The upright on the hinged side of a tall mesh door carries the door's weight and whatever leans on it. The door closes an outdoor animal run. Heights are from the door's lower edge, widths from the hinged edge.

- Door 300 mm wide and 480 mm high, about 0.5 kg.
- Two butt hinges, with leaves 40 mm high and 1.2 mm thick, lie on the hinged edge at 65 and 415 mm. Their 2.5 x 16 mm screws are at 53, 77, 403 and 427 mm, midway through the thickness.
- Two 16 mm thick rails meet the inner edge, shoulders 30 mm across. Their tenons are 15 mm long, 7.5 mm thick and 19 mm high, flush with the door's top and bottom.
- Mesh is stapled to the back face.
- A hand may press down on the free edge with 50 N.
- Rain and frost. Quantity: 5,000 a year.

A hand on the free edge pulls at the upper hinge with 50 × 300/350 = 43 N, shared by two screws. Each bites nearly 15 mm across the grain, so softwood is enough: spruce, 30 x 16 mm and 480 mm long.

The hinge pilots are 1.7 mm in diameter and 15.5 mm deep. The rail mortises come from the opposite edge, also 15.5 mm deep, and leave only 14.5 mm of wood. A pilot at the same height would break into one. The nearest pilot lies about 30 mm from the end of a mortise, so both keep their full depth.

The mortises are 7.7 mm wide and run out at the stile's ends for the flush tenons. All cuts are on the two edges and are made in jigs; paint follows.

The model, in OpenSCAD:

```openscad
// Tall door hinge stile.

$fn = 96;

RAIL_W = 30;
FRAME_T = 16;
EASE = 1;
TENON_T = 7.5;
MORTISE = 15.5;
SLOT = TENON_T + 0.2; // a glued fit on the tenon
NIP = 0.6;
HINGE_L = 16;
FINE_PILOT = 1.7;
TIP = 0.7;
TALL_DOOR_H = 480;
DOOR_SHOULDER = 11; // a rail is this much higher than its tenon
HINGE_IN = 65;
LEAF_T = 1.2;
HINGE_HOLE = 12;

eps = 0.01;

height = TALL_DOOR_H;
run = RAIL_W - DOOR_SHOULDER - NIP;
hinge_heights = [HINGE_IN, height - HINGE_IN];

// An upright with its outer edge on x = 0
module stile() {
    linear_extrude(height)
        offset(r = EASE)
            offset(delta = -EASE)
                translate([0, -FRAME_T / 2])
                    square([RAIL_W, FRAME_T]);
}

// Mortises that run out at the ends of the stile; their round ends lie beyond the run
module mortises() {
    for (z = [run / 2, height - run / 2])
        translate([RAIL_W - MORTISE, 0, z])
            rotate([90, 0, 90])
                linear_extrude(MORTISE + eps)
                    hull()
                        for (end = [-run / 2, run / 2])
                            translate([0, end])
                                circle(d = SLOT);
}

module pilots() {
    for (z = hinge_heights, dz = [-HINGE_HOLE, HINGE_HOLE])
        translate([-eps, 0, z + dz])
            rotate([90, 0, 90])
                cylinder(h = HINGE_L - LEAF_T + TIP + eps, d = FINE_PILOT);
}

difference() {
    stile();
    mortises();
    pilots();
}
```
